Design a propeller that turns anticlockwise, seen from above, and lifts 29 g at 33,000 rpm from no more than 1.4 mN m, for a toy drone whose blades a child's finger can reach. It pushes onto a plain 1 mm shaft that stands 5 mm above the motor's top face; a bearing nose 3 mm across rises 0.5 mm from that face, and a fixed rim with a 6.4 mm hole round the shaft rises 1.2 mm. The next shafts are 61 mm away and the nearest part of the cage is 26.4 mm from the axis; each drone takes two, so 200,000 a year, pressed on by hand without gauges.

Disc size comes first, since a larger disc needs less power for the same lift. At 46 mm the tips keep 3.4 mm from the cage.

For 29 g the air passes the disc at √(0.284 / (2 × 1.2 × 0.00166)) = 8.4 m/s. A pitch of 24 mm advances 13.2 m/s at 550 turns a second, so the blades still meet the air at a lifting angle.

Injection-moulded PA6 is tough enough to bend on a finger or bar. Each blade weighs about 0.11 g and pulls 17 N at full speed; over 2.7 mm² at the root that's about 6 MPa. The edges are left blunt, about 0.5 mm thick.

The hub is 4.7 mm across, so it turns inside the rim. Three crush ribs on a 0.9 mm circle grip the shaft. The bore is blind and 4 mm deep: pressed until it stops, the hub sits 0.5 mm clear of the bearing.

CAD program (build123d, mm):

```python
"""Propeller CCW. The shaft's axis is z; the motor's top face lies at z = 2.5, not at 0."""

import math
from build123d import *

MOTOR_TOP = 2.5
SHAFT_D, SHAFT_OUT = 1, 5
DRAFT = 1
PROP_D = 46  # a finger can reach the blades through the cage's windows, so their edges are blunt
HUB_D, HUB_BOTTOM, HUB_TOP, HUB_EDGE = 4.7, 3.5, 9, 1.3
HUB_BORE, HUB_GRIP, HUB_RIB_D = SHAFT_D + 0.1, SHAFT_D - 0.1, 0.36  # three crush ribs grip the shaft
HUB_SEAT = MOTOR_TOP + SHAFT_OUT  # the bore is blind and bottoms on the shaft's end, which keeps the hub off the bearing
HUB_DIMPLE_D, HUB_DIMPLE_FLOOR_D, HUB_DIMPLE_DEPTH = 1.9, 1, 0.5
BLADE_Z = 6.3
BLADE_PITCH = 24  # advance in one turn
BLADE_STEEPEST = 30
BLADE_LAND = 0.55
BLADE_CAMBER = 0.05
BLADE = [(1.4, 3, 1.2), (4, 3.8, 1.05), (7, 5.6, 0.9), (10, 7.3, 0.85), (13, 8.3, 0.8), (16, 8.4, 0.8), (18, 7.9, 0.8), (19.7, 7, 0.75), (21, 5.9, 0.75), (22, 4.6, 0.7), (22.6, 3.3, 0.7), (PROP_D / 2, 1.8, 0.65)]
BOTTOM = (Align.CENTER, Align.CENTER, Align.MIN)


def tan(degrees):
    return math.tan(math.radians(degrees))


def level(z):
    return Plane.XY.offset(z)


def post(d, z0, z1, at=(0, 0), draft=DRAFT):
    """A round post that is d across at z0 and narrows toward z1."""
    h = abs(z1 - z0)
    with BuildPart() as solid:
        with Locations(Plane((*at, z0), x_dir=(1, 0, 0), z_dir=(0, 0, z1 - z0))):
            Cone(d / 2, d / 2 - h * tan(draft), h, align=BOTTOM) if draft else Cylinder(d / 2, h, align=BOTTOM)
    return solid.part


def turned(*profile):
    """A solid of revolution about z from its (radius, height) corners."""
    with BuildPart() as solid:
        with BuildSketch(Plane.XZ):
            Polygon(*profile, align=None)
        revolve(axis=Axis.Z)
    return solid.part


def blade_point(station, along, side):
    """A point of an anticlockwise blade's section, as (y, z): along is +1 at the leading edge, side +1 on top."""
    r, chord, thick = station
    slope = min(BLADE_PITCH / (2 * math.pi * r), tan(BLADE_STEEPEST))
    y = along * chord / 2 / math.hypot(1, slope)
    belly = 1 - along**2
    return y, BLADE_Z + y * slope + BLADE_CAMBER * chord * (belly - 0.5) + side * (BLADE_LAND + (thick - BLADE_LAND) * belly) / 2


with BuildPart() as blade:
    for station in BLADE:
        top, under = ([blade_point(station, along, side) for along in (-1, 0, 1)] for side in (1, -1))
        with BuildSketch(Plane.YZ.offset(station[0])):
            with BuildLine():
                ThreePointArc(*top)
                Line(top[-1], under[-1])
                ThreePointArc(*under[::-1])
                Line(under[0], top[0])
            make_face()
    loft()
r, dimple = HUB_GRIP / 2, HUB_TOP - HUB_DIMPLE_DEPTH
with BuildPart() as prop:
    for end in (HUB_BOTTOM, HUB_TOP):
        add(post(HUB_D, BLADE_Z, end))
    fillet(prop.faces().sort_by(Axis.Z)[-1].edges(), HUB_EDGE)
    with PolarLocations(0, 2):
        add(blade.part)
    with BuildSketch(level(HUB_BOTTOM)):
        Circle(HUB_BORE / 2)
        with PolarLocations(r + HUB_RIB_D / 2, 3):
            Circle(HUB_RIB_D / 2, mode=Mode.SUBTRACT)
    extrude(amount=HUB_SEAT - HUB_BOTTOM, mode=Mode.SUBTRACT)
    add(turned((0, dimple), (HUB_DIMPLE_FLOOR_D / 2, dimple), (HUB_DIMPLE_D / 2, HUB_TOP), (0, HUB_TOP)), mode=Mode.SUBTRACT)
    add(turned((0, HUB_BOTTOM), (r + 0.35, HUB_BOTTOM), (r - 0.05, HUB_BOTTOM + 0.5), (0, HUB_BOTTOM + 0.5)), mode=Mode.SUBTRACT)

result = prop.part
```
